We need the single push button on top of a robot vacuum cleaner; 60,000 a year. Take the underside of the top shell as z = 0, on the button's axis.

- The button works in a 26.1 mm round hole that runs from z = 0 up to the visible surface at z = 4.5, and should finish flush there.
- The tactile switch below has its plunger's top at z = −1.7 and moves 0.3 mm at about 2 N.
- A red and a green lamp sit on the switch's board and must be visible through the button.
- Two 5.1 mm screw posts stand 17.5 mm to either side of the axis, under the shell.

The button is fitted from below, before the board. It mustn't fall out upward, rattle much or hold the switch down. Expect household dust and damp fingers.

The lamps decide the material: tinted polycarbonate lets them show through, and injection moulding gives the cap, flange and switch post in one piece.

The cap is 25.6 mm across at its foot and 25.4 mm near the top, so it has 0.25 to 0.35 mm of clearance all round in the 26.1 mm hole. The face is 1.5 mm thick with a 0.4 mm chamfer.

A flange 28.8 mm across and 1.2 mm thick stays under the shell and traps the button. It leaves 0.5 mm to the screw posts. Its upper face lies at z = −0.3, so the button rests on the switch and not against the shell.

A central post, 2.2 mm across at its tip, reaches z = −1.7 and just meets the plunger. It has 2° of draft. The mould parts at the flange, and the gate is on the flange's edge, out of sight.

The part in CadQuery (millimetres):

```python
"""Button. Tinted, so that the lights show through. It rests on the switch, with play under the shell."""

import math
import cadquery as cq

STOUT = 2.5
THIN = 1.6
RIB = 1.2
THIN_COVE = THIN / 2
HEIGHT = 79
TOP = 77
DECK = TOP - STOUT
BUTTON_D = 25.6
BUTTON_PLAY = 0.3
KEY_BOARD_TOP = 68.5
TACT_H = 4.3


def lean(height, draft):
    return height * math.tan(math.radians(draft))


r, top = BUTTON_D / 2, HEIGHT - DECK
part = (
    cq.Workplane("XZ")
    .polyline([
        (0, top), (r - 0.5, top), (r - 0.1, top - 0.4), (r, -BUTTON_PLAY),
        (r + 1.6, -BUTTON_PLAY), (r + 1.6, -BUTTON_PLAY - RIB), (r - 1.3, -BUTTON_PLAY - RIB),
        (r - 1.4, top - 1.5), (0, top - 1.5),
    ])
    .close()
    .revolve(360, (0, 0, 0), (0, 1, 0))
    .edges(cq.selectors.NearestToPointSelector((0, 0, top - 1.5)))
    .fillet(THIN_COVE)
)

# presses the switch
tip = KEY_BOARD_TOP + TACT_H - DECK
length = top - 1.5 - tip
post = cq.Solid.makeCone(2.2 / 2, 2.2 / 2 + lean(length, 2), length, pnt=cq.Vector(0, 0, tip))

result = part.union(cq.Workplane(obj=post))
```
